The lid of our pool robot hinges at the top rear. This part covers the hinges, holds their pins down and stops the open lid.

Datum: the shell's flat deck, on the centre line below the hinge axis; y rearward. Two loose pins, 3 mm across and 24 long, lie on the deck at x = ±68. The lid's arms, 16 mm wide, turn on them through 105 degrees. They drop through slots in the deck, 17.4 mm wide, and there the lid's rear edge meets the cap about 15 mm ahead of the pins.

Four 3.5 mm screws come up through the deck: at (±48, -3), and at (±89, -7), where wells 8.4 mm wide go 7 mm down. The outside must continue the body's surface. That lies 12 mm above the deck at the inner screws but only about 6 mm at the outer ones. Side bands meet the cap 15 mm below the deck.

If someone pushes the open lid's nose with 20 N, 305 mm from the hinge, the stop has to hold. It sits on the poolside in full sun.

The push makes 20 x 0.305 = 6.1 N m. The lid's arms can bear only about 13 mm ahead of the pins, so they lift the cap with some 480 N. That decides the fastening: a screw on either side of each hinge. The lift acts ahead of the screws, so the cap tips about the rear ends of its ribs, 4.5 mm behind the pins. That makes 480 x 17.5 / (2 x 7.5 + 2 x 11.5), or about 220 N apiece if they share evenly. Some 7 mm of full thread in ASA+PC bear several times that.

The outer screws have too little height above the deck for a 10.8 mm hole. Their bosses therefore reach 7 mm down into the wells.

The cap is moulded in a weatherproof ASA+PC blend, for the sun and its heat, with a 2.7 mm wall. Inside, ribs beside each arm straddle the pin and hold it down, and further ribs stop its ends. A sloped entry leads these saddles over the pin as the cap slides on. A cross rib ahead of each hinge is the stop for the open lid.

The seam to the side bands is 0.6 mm, which leaves room for the stub of the sprue on the cap's lower edge. Stress under the 20 N push is estimated at 36 MPa, and must be tested. That decides the material. Plain ASA yields at about 45 MPa when cool, but at only about 30 MPa at 60 degrees, which the grey cap reaches in full sun: by that estimate the stop would be a fifth over what it can bear hot. The ASA+PC blend still bears about 45 MPa at that heat, so the stop uses 36 / 45, or four fifths, of it. The test is done on a hot cap.

The model, in FreeCAD:

```python
"""Rear cap, moulded in a weatherproof ASA+PC blend. Drawn in the robot's coordinates: the brief's datum lies at (0, 165, 266)."""

import math
import FreeCAD as App
import Part
from FreeCAD import Vector

FAR = 300  # reach of trimming bodies
GAP = 0.3  # seams between the skin's pieces
DRAFT = 1
PILOT, BOSS = 0.8, 2.15  # hole and boss of a thread-forming screw, in screw diameters
UP, DOWN = Vector(0, 0, 1), Vector(0, 0, -1)
SKIN = [
    (20, 0, 0, 210, 0, -225, 224, 84, 78, 11, 17),
    (50, 0, 0, 208, 0, -219, 219, 80, 74, 11, 17),
    (80, 0, 0, 206, 0, -213, 214, 76, 70, 11, 17),
    (108, 0, 0, 203, 0, -207, 209, 70, 64, 11, 16),
    (134, 0, 0, 196, 0, -201, 205, 60, 56, 12, 15),
    (150, 0.01, 0, 181, 0, -196, 201, 52, 48, 12, 14),
    (164, 0.05, 0, 163, 0.01, -193, 197, 47, 41, 8, 13),
    (183, 0.11, 0, 149, 0.035, -189, 191, 44, 37, 6, 12),
    (208, 0.095, 0, 139, 0.035, -175, 186, 38, 33, 15, 11),
    (232, 0.08, 0, 132, 0.03, -159, 182, 33, 30, 21, 10),
    (257, 0.075, 0.6, 124, 0.015, -138, 178, 31, 28, 20, 8),
    (269.5, 0.065, 1, 112, 0.005, -116, 173, 31, 26, 16, 7),
    (274, 0.058, 1, 92, 0, -88, 163, 30, 24, 10, 6),
    (274.5, 0.058, 1, 76, 0, -61, 151, 25, 20, 8, 5),
    (274.5, 0.058, 1, 60, 0, -32, 138, 20, 16, 6, 4),
    (274.5, 0.058, 1, 46, 0, -3, 126, 15, 12, 5, 3),
    (274.5, 0.058, 1, 34, 0, 22, 115, 11, 9, 4, 2),
    (274.5, 0.058, 1, 24, 0, 42, 106, 8, 6, 3, 2),
    (274.5, 0.058, 1, 16, 0, 58, 99, 5, 4, 2, 1),
    (275.2, 0.039, 0, 9, 0, 70, 93, 3, 2, 1, 1),
]
CROWN_ACROSS, CROWN_ALONG = 0.00085, 0.00012
BAND_WALL = 2.7
CAP_Z, CAP_FRONT, CAP_REAR = 251, 133, 155  # seam between band and rear cap
CAP_SEAM = 0.6  # it takes the stub of the cap's sprue
CAP_REAR_EDGE = [(183, 274)]
LID_REAR_EDGE = [(149, 275), (157, 283)]
REAR_DECK = 266
CAP_WELL_DEEP = 7
CAP_WELLS = [(x, 158, REAR_DECK - CAP_WELL_DEEP) for x in (-89, 89)]
CAP_SCREWS = [(x, 162, REAR_DECK) for x in (-48, 48)] + CAP_WELLS  # one on either side of each hinge
HINGE_Y = 165
HINGE_Z = 267.5
HINGE_X = 68
HINGE_ARM = 16
HINGE_PIN = (3, 24)
HINGE_LEG = (-82, 3, 4.6)
LID_OPEN = 105


def lean(height, draft=DRAFT):
    return abs(height) * math.tan(math.radians(draft))


def peg(at, d, length, way=UP, draft=DRAFT):
    """A boss, pin or hole of diameter d at its foot, which narrows along its way."""
    return Part.makeCone(d / 2, d / 2 - lean(length, draft), length, Vector(*at), way)


def pad(x0, x1, y0, y1, z0, z1, draft=DRAFT):
    """A rib, pad or pocket with that outline at z0, which narrows toward z1."""
    def outline(z, less):
        a, b, c, d = x0 + less, x1 - less, y0 + less, y1 - less
        return Part.makePolygon([Vector(a, c, z), Vector(b, c, z), Vector(b, d, z), Vector(a, d, z), Vector(a, c, z)])

    return Part.makeLoft([outline(z0, 0), outline(z1, lean(z1 - z0, draft))], True, True)


def slab(points, start, end):
    """An outline in the side view, drawn out from start to end along x."""
    corners = [Vector(start, y, z) for y, z in points]
    return Part.Face(Part.makePolygon(corners + corners[:1])).extrude(Vector(end - start, 0, 0))


def pilot(at, d, deep, way=DOWN):
    return peg(at, PILOT * d, deep, way, 0.55)


def ring(z, rise, crown, half, narrowing, front, rear, r_front, r_rear, bulge_front, bulge_rear):
    def end(tip, r, bulge):
        way = 1 if tip < rear else -1
        side_y = tip + way * (bulge + 1.15 * r)
        side_x = half - narrowing * side_y
        start = side_x - r
        a = Vector(start, tip + way * bulge * 0.6, 0)
        b = Vector(side_x, tip + way * bulge * 0.6 * (1 + 2 * r / start), 0)
        c = Vector(side_x, side_y, 0)
        corner = [(a * (1 - t) ** 2 + b * (1.7 * t * (1 - t)) + c * (t * t)) * (1 / (1 - 0.3 * t * (1 - t))) for t in (0, 0.25, 0.5, 0.75, 1)]
        return [Vector(start * t, tip + way * bulge * 0.6 * t * t, 0) for t in (0, 0.4, 0.75)] + corner

    nose, tail = end(front, r_front, bulge_front), end(rear, r_rear, bulge_rear)[::-1]
    left = nose + [nose[-1] + (tail[0] - nose[-1]) * t for t in (0.15, 0.5, 0.85)] + tail
    plan = [(p.x, p.y) for p in left] + [(-p.x, p.y) for p in left[-2:0:-1]]
    return [Vector(x, y, z + rise * y - crown * (CROWN_ACROSS * x * x + CROWN_ALONG * y * y)) for x, y in plan]


def skin(depth):
    """The solid under the outer skin, so far below it."""
    rings = [ring(*row) for row in SKIN]
    middle = rings[len(rings) // 2]
    run = [0.0]
    for a, b in zip(middle, middle[1:] + middle[:1]):
        run.append(run[-1] + (b - a).Length)
    wires = []
    for k, points in enumerate(rings):
        inner = []
        for j, p in enumerate(points):
            around = (points[(j + 1) % len(points)] - p).normalize() + (p - points[j - 1]).normalize()
            if k == 0:
                out = around.cross(Vector(0, 0, 1))
            elif k == len(rings) - 1:
                out = Vector(0, 0, 1)
            else:
                out = around.cross((rings[k + 1][j] - p).normalize() + (p - rings[k - 1][j]).normalize())
            inner.append(p - out.normalize() * depth)
        curve = Part.BSplineCurve()
        curve.interpolate(Points=inner, PeriodicFlag=True, Parameters=run)
        wires.append(Part.Wire([curve.toShape()]))
    return Part.makeLoft(wires, True, False, False, 8)


def over_line(top, edge, lower):
    """All that lies above the cap's seam and ahead of an edge across the roof."""
    outline = [top, *edge, (edge[-1][0], 340), (-FAR, 340), (-FAR, top[1])]
    points = [Vector(0, y, z) for y, z in outline]
    moved = []
    for j, p in enumerate(points):
        a = (p - points[j - 1]).normalize()
        b = (points[(j + 1) % len(points)] - p).normalize()
        q = p - Vector(1, 0, 0).cross(a + b) * (lower / (1 + a.dot(b)))
        moved.append((q.y, q.z))
    return slab(moved, -FAR, FAR)


def band_zone(lower=0):
    return over_line((CAP_REAR, CAP_Z), CAP_REAR_EDGE, lower)


def lid_zone(lower=0):
    return over_line((CAP_FRONT, CAP_Z), LID_REAR_EDGE, lower)


d, long = HINGE_PIN
parts = [peg((x, y, 290), BOSS * 3.5 + 0.8, 290 - z, DOWN) for x, y, z in CAP_SCREWS]
ribs = [x + s * u for x in (HINGE_X, -HINGE_X) for s in (1, -1) for u in (HINGE_ARM / 2 + 1.6, long / 2 + 1.5)]  # saddles and end stops of the hinge pins
parts += [pad(x - 1.25, x + 1.25, HINGE_Y - 14, HINGE_Y + 4.5, 280, REAR_DECK, draft=0.6) for x in ribs]
tilt = math.radians(LID_OPEN - HINGE_LEG[0] - 180)
stop = HINGE_Z + HINGE_LEG[1] / math.cos(tilt) + 14 * math.tan(tilt)
parts += [pad(x - HINGE_ARM / 2 - 1.6, x + HINGE_ARM / 2 + 1.6, HINGE_Y - 14, HINGE_Y - 11.6, 280, stop, draft=0.6) for x in (HINGE_X, -HINGE_X)]  # the open lid's arms rest here
inside = parts[0].multiFuse(parts[1:]).removeSplitter()
inside = inside.common(skin(BAND_WALL / 2))

cap = skin(0).common(Part.makeBox(2 * FAR, FAR - 100, FAR - CAP_Z - CAP_SEAM, Vector(-FAR, 100, CAP_Z + CAP_SEAM)))
cap = cap.cut(skin(BAND_WALL))
cap = cap.fuse(inside).removeSplitter()
cap = cap.common(band_zone(-GAP))
cap = cap.cut(lid_zone(-GAP))
for at in CAP_SCREWS:
    cap = cap.cut(pilot(at, 3.5, 10.8, UP))
seat = [(HINGE_Y - 5.4, REAR_DECK - 1), (HINGE_Y + d / 2 + 0.2, REAR_DECK - 1), (HINGE_Y + d / 2 + 0.15, REAR_DECK + d + 0.1), (HINGE_Y - 0.65, REAR_DECK + d + 0.1)]  # a ramp leads it over the pin
for x in (HINGE_X, -HINGE_X):
    cap = cap.cut(slab(seat, x - long / 2, x + long / 2))
    cap = cap.cut(pad(x - HINGE_ARM / 2 - 0.3, x + HINGE_ARM / 2 + 0.3, HINGE_Y - 4, HINGE_Y + 3, REAR_DECK - 1, HINGE_Z + 3.9))

result = cap.removeSplitter()
Part.show(result)
```
